Design the catch that holds a centrifuge's lid shut without power. Seen from the front, with its 4.9 mm pivot as datum, a striker 2 mm thick comes down at x 0; its eye, 6 mm deep from front to back, then spans y 31 to 38.5, and a tug lifts it with 53 N. A 2 mm pin on a 6 g solenoid plunger, at x 7, y 22, is sprung to the left and pulls 3.2 mm to the right to release. A 3 mm stop pin sits at x 14, y -6.5, a switch lever at x 22 to 25 hangs down to y -10.6 and is pressed when lifted to y -8, and an emergency cam, 4.5 to 5 mm in front of the catch's plane, pushes left from x 8.9 to 6.1 between y -23 and -18. Yearly need: 3,000.

All but the cam meet the catch in one plane, so I laser-cut it from 1.5 mm stainless 420, fold one tail forward for the cam, and harden it against wear at nose and pivot.

The nose reaches x -2, which is 3 mm past the striker's near face. It holds almost straight above the pivot, so a tug hardly turns it. The 53 N cause about 30 MPa beside the pin's slot, the weakest section of the shank. The solenoid's stroke turns the hook 8 degrees and clears the striker by 1.4 mm.

A ramp on top of the nose lets the falling striker push the hook aside. An arm to the right meets the stop pin from below and lifts the switch lever all the way to y -8 only when the hook is home. A wide plate below the pivot offsets part of the plunger's weight when the machine is knocked sideways.

The model, in FreeCAD:

```python
"""Hook."""

import FreeCAD as App
import Part
from FreeCAD import Vector

HOOK_T = 1.5
EYE_Z = 81
LATCH_PLAY = 0.7
NOSE_X = -2
PIVOT, LINK, STOP_PIN = (0, 50), (7, 72), (14, 43.5)
TAIL_X, TAIL_R, TAIL_H, TAIL_SPAN = 8.3, 2.25, 8, (-21, -14)  # the hook's folded tail, from its pivot
PIVOT_D = 5


def slot(x, y, length, width):
    """An upright slot through the flat, centred on x, y."""
    r, h = width / 2, (length - width) / 2
    a, b = Vector(x + r, y - h, 0), Vector(x + r, y + h, 0)
    c, d = Vector(x - r, y + h, 0), Vector(x - r, y - h, 0)
    wire = Part.Wire([
        Part.LineSegment(a, b).toShape(),
        Part.Arc(b, Vector(x, y + h + r, 0), c).toShape(),
        Part.LineSegment(c, d).toShape(),
        Part.Arc(d, Vector(x, y - h - r, 0), a).toShape(),
    ])
    return Part.Face(wire).extrude(Vector(0, 0, HOOK_T))


def hook_flat(end):
    """About its pivot: nose above, switch arm to the right, the plunger's counterweight below, and the tail running out to end."""
    catch, arm, (low, high) = EYE_Z - PIVOT[1] + LATCH_PLAY, STOP_PIN[1] - PIVOT[1] - 1.5, TAIL_SPAN
    points = [(-21, -27.5), (0, -27.5), (0, low), (end, low), (end, high), (2.5, high), (2.5, arm - 4), (25, arm - 4), (25, arm), (10, arm), (10, catch - 3),
              (6, catch + 7), (2.8, catch + 7), (NOSE_X, catch + 0.6), (NOSE_X, catch), (2.5, catch), (2.5, 12), (-7, 5), (-7, -6), (-21, -11)]
    outline = Part.makePolygon([Vector(x, y, 0) for x, y in points + points[:1]])
    flat = Part.Face(outline).extrude(Vector(0, 0, HOOK_T))
    corners = [e for e in flat.Edges
               if abs(e.CenterOfMass.z - HOOK_T / 2) < 0.01
               and min(abs(e.CenterOfMass.x - end), abs(e.CenterOfMass.x - NOSE_X)) > 0.01]
    flat = flat.makeFillet(0.7, corners)
    return flat.cut(slot(LINK[0], LINK[1] - PIVOT[1] + 0.5, 4, 2.3))


bend = TAIL_X - HOOK_T - TAIL_R
low, high = TAIL_SPAN
root = Part.Face(Part.makePolygon([
    Vector(bend, low, 0),
    Vector(bend, high, 0),
    Vector(bend, high, HOOK_T),
    Vector(bend, low, HOOK_T),
    Vector(bend, low, 0),
]))
fold = root.revolve(Vector(bend, 0, HOOK_T + TAIL_R), Vector(0, -1, 0), 90)
tail = Part.makeBox(HOOK_T, high - low, TAIL_H - HOOK_T - TAIL_R,
                    Vector(TAIL_X - HOOK_T, low, HOOK_T + TAIL_R))

hook = hook_flat(bend).fuse([fold, tail])
hook = hook.cut(Part.makeCylinder(PIVOT_D / 2, HOOK_T + 2, Vector(0, 0, -1)))

result = hook.removeSplitter()
Part.show(result)
```
